- Carries one end of an 8 mm shaft that drives a belt.
- Datum: the profile's top face under the shaft, z = 0.
- Shaft axis: z = 14.9, level.
- Bearing: MR128ZZ, shielded, 8 × 12 × 3.5 mm. Its outer side must lie flush with the block's outer face, where a 9.2 mm pulley boss touches the inner ring.
- Profile: two grooves for M4 nuts run parallel to the shaft, 10 mm either side of it.
- Room: 20 mm inward from the outer face. A plate sweeps over everything at z = 28.
- Load: two belt strands at 50 N pull the pulley level and across the shaft, 8 mm outside the face. Up to 150 rpm, reversing.
- Dusty workshop air.
- 600 a year; one pattern must serve left and right.

Belt pull is only 100 N, so room and bearing fit decide the shape. The block is 30 mm wide, 25 mm high and 10 mm thick. At 25 mm, an M4 button head 2.2 mm high still passes 0.8 mm under the moving plate.

The seat is bored 11.985 mm for a light press, 3.5 mm deep, with a 0.4 mm lead-in. Behind it a 10.5 mm hole clears the shaft and leaves a 0.75 mm shoulder for the outer ring.

Two 4.5 mm holes run down through the block, 10 mm either side of the shaft, straight to the grooves. They leave about 2 mm of metal beside the seat.

6061 is milled from the solid, because seat and base must be true to each other, and then anodised black with the seat plugged to keep it bare. A 0.01 mm coat grows by about half its thickness on each wall; it would close the seat to 11.975 mm and squeeze the thin outer ring too hard. The block is symmetrical about the shaft, so it fits both sides.

The part in CadQuery (millimetres):

```python
"""Bearing block. Origin on the shaft's axis at the outer face: y is up, z points outward, and the base stands on the profile at y = -14.9."""

import math
import cadquery as cq

SLAB = 6.35
GRID = 20
CLEAR = {2: 2.4, 3: 3.4, 4: 4.5, 5: 5.5}
BELT_R = 20 / math.pi
BELT_BACK = 0.38
SMALL_BEARING = (8, 12, 3.5)
SMALL_SEAT = SMALL_BEARING[1] - 0.015
SHAFT_WAY = 10.5
LEAD_IN = 0.4
BASE_TOP = 95
RAIL_Z = BASE_TOP + 20
BLOCK_H = 28
CARRIAGE_Z = RAIL_Z + BLOCK_H
Y_SHAFT_Z = CARRIAGE_Z - SLAB - BELT_R - BELT_BACK
AXLE_H = Y_SHAFT_Z - RAIL_Z
PEDESTAL = (30, 25, 10)


def cells(width):
    return [(k + 0.5) * GRID - width / 2 for k in range(width // GRID)]


wide, high, thick = PEDESTAL
block = (
    cq.Workplane("XY")
    .box(wide, high, thick, centered=(True, False, False))
    .translate((0, -AXLE_H, -thick))
)

# A bearing's seat with its lead-in.
block = (
    block.faces(">Z")
    .workplane(origin=(0, 0, 0))
    .cboreHole(SHAFT_WAY, SMALL_SEAT, SMALL_BEARING[2])
    .faces(">Z")
    .edges("%CIRCLE")
    .chamfer(LEAD_IN)
)

block = (
    block.faces(">Y")
    .workplane(origin=(0, 0, -thick / 2))
    .pushPoints([(x, 0) for x in cells(40)])
    .hole(CLEAR[4])
)

result = block
```
